Gripping heads stand on slot profile and are moved and turned by hand. This part lies inside the slot, and a head is clamped to it.

- Slot: mouth 10 mm, lips 3 mm thick, room behind them 22 mm wide down to 8 mm, then narrowing to 11.4 mm at 13.3 mm depth.
- Two M5 clamp screws enter 23 mm either side of the centre, along the slot, and reach 10.8 mm below the profile's face. Each pulls 1,400 N.
- The head's round pivot, 5.7 mm in diameter and 6 mm long, turns in the centre.
- With the screws slack the part slides freely. Its ends meet the stops.
- The shortest slot is 150 mm long, and the part must travel at least 85 mm in it.
- 100 a year.

A T-shaped bar does the work of two nuts and also gives the head a fixed point to turn on. I saw it from slot-nut profile in 6061-T6, then drill and tap it in a jig.

The nose is 9.6 mm wide, for a 10 mm mouth. The shoulders are 19 mm wide, so 4.5 mm bears behind each lip. Over 60 mm of length that is 540 mm², and the two screws' 2,800 N press on it with about 5 MPa.

The bar is 7.2 mm thick, which gives each M5 screw nine turns of thread. The screws pass right through, and the slot is deep enough for their ends.

At 60 mm long, it keeps 7 mm from each screw's centre to the end and has 90 mm of travel in the shortest slot. The middle hole is 6 mm, so the 5.7 mm pivot turns with 0.3 mm of play.

The model, in build123d:

```python
"""Slot bar. Slides in the profile's slot; the head's pivot turns in its middle hole."""

from build123d import *

LIP = 3
NUT_W = 19
NUT_T = 4.8
NUT_NOSE = 9.6
NUT_SINK = 0.6
ARC_R = 23
BAR_L = 60
BAR_BORE = 6


def nut_section(plane):
    """The T that sits behind the lips of a slot; y = 0 is the profile's face."""
    side = [(NUT_NOSE / 2, -NUT_SINK), (NUT_NOSE / 2, -LIP), (NUT_W / 2, -LIP), (NUT_W / 2, -LIP - 2), (NUT_W / 2 - 3, -LIP - NUT_T)]
    with BuildSketch(plane) as section:
        Polygon(*[(-x, y) for x, y in side], *reversed(side), align=None)
    return section.sketch


with BuildPart() as bar:
    extrude(nut_section(Plane.YZ), BAR_L / 2, both=True)
    with Locations((-ARC_R, 0), (ARC_R, 0)):
        Hole(2.5)
    Hole(BAR_BORE / 2)

result = bar.part
```
